We need a support that holds one side of a 17 kg transformer above a thin sheet floor. Two go into each power box, so 120 a year. Measure x from the support's centre line and y rearward from the middle of the floor.

The floor is 1.5 mm steel with upright flanges at y ±180.5. M4 screws come up through it at x ±25, y 0 and ±140. The transformer's foot lies on top, held by M6 screws from above at x 0, y −5 and 125. They reach 10.5 mm below the support's top face. Each brings up to 170 N downward when the box is lifted roughly. Two push-in cable mounts need 4.8 mm holes on top, at x 0, y −125 and −45. The air is clean and dry, and nothing may flake or trap liquid.

A hat section suits this: two brims to screw down and a raised crown for the foot. It is laser cut from 1.9 mm steel, bent and nickel plated by itself, so no lap goes through the bath.

The crown is 30 mm wide and 15 mm above the floor, which leaves 4.5 mm under the M6 screws' tips. The brims are 18 mm wide, so the M4 nuts sit on flat metal beside the bends. Its 320 mm length ends 19 mm short of each floor flange.

For strength I take the full 361 mm between the flanges as the span. The front reaction is 114 N, and the moment at the front screw 114 × 175 = 20 Nm. With the 8.7 mm nut hole cut out, the section modulus is about 510 mm³ and the stress 39 MPa. A flat strip of the same 66 mm width would see 500 MPa.

The part in OpenSCAD (millimetres):

```openscad
// Stiffener.

$fn = 96;

HAT_T = 1.9;            // floor stiffeners under the transformer
HAT_W = 30;
HAT_H = 15;
HAT_BRIM = 18;
HAT_L = 320;
HAT_SCREWS = [for (x = [-25, 25], y = [-140, 0, 140]) [x, y]];
CLINCH_M4 = 5.4;        // clinch nut holes
CLINCH_M6 = 8.7;
OUTLET_RUN_Y = -125;
EARTH_RUN_Y = -45;
MOUNT_HOLE = 4.8;
CORE_Y = 60;
FRAME_PITCH = 130;

t = HAT_T;
x = HAT_W / 2;
brim = HAT_W / 2 + HAT_BRIM;

function arc(centre, r, from, to, steps = $fn / 4) =
    [for (i = [0 : steps])
        let (a = from + (to - from) * i / steps)
        centre + r * [cos(a), sin(a)]];

module half_section() {
    web_bend = [x - 2 * t, 2 * t];
    brim_bend = [x + t, HAT_H - 2 * t];
    polygon(concat(
        [[0, 0]],
        arc(web_bend, 2 * t, -90, 0),
        arc(brim_bend, t, 180, 90),
        [[brim, HAT_H - t], [brim, HAT_H]],
        arc(brim_bend, 2 * t, 90, 180),
        arc(web_bend, t, 0, -90),
        [[0, t]]
    ));
}

module section() {
    half_section();
    mirror([1, 0]) half_section();
}

// Round holes at points of the sheet at height z.
module pierce(points, d, z = 0) {
    for (p = points)
        translate([p[0], p[1], z])
            cylinder(d = d, h = 10, center = true);
}

// The hat lies upside down: its y axis runs against the product's.
difference() {
    rotate([90, 0, 0])
        linear_extrude(HAT_L, center = true)
            section();

    // push-in tie mounts
    pierce([[0, -OUTLET_RUN_Y], [0, -EARTH_RUN_Y]], MOUNT_HOLE);

    // clinch nuts for the base
    pierce(HAT_SCREWS, CLINCH_M4, HAT_H);

    // clinch nuts for the transformer
    pierce([for (s = [-1, 1]) [0, -CORE_Y + s * FRAME_PITCH / 2]], CLINCH_M6);
}
```
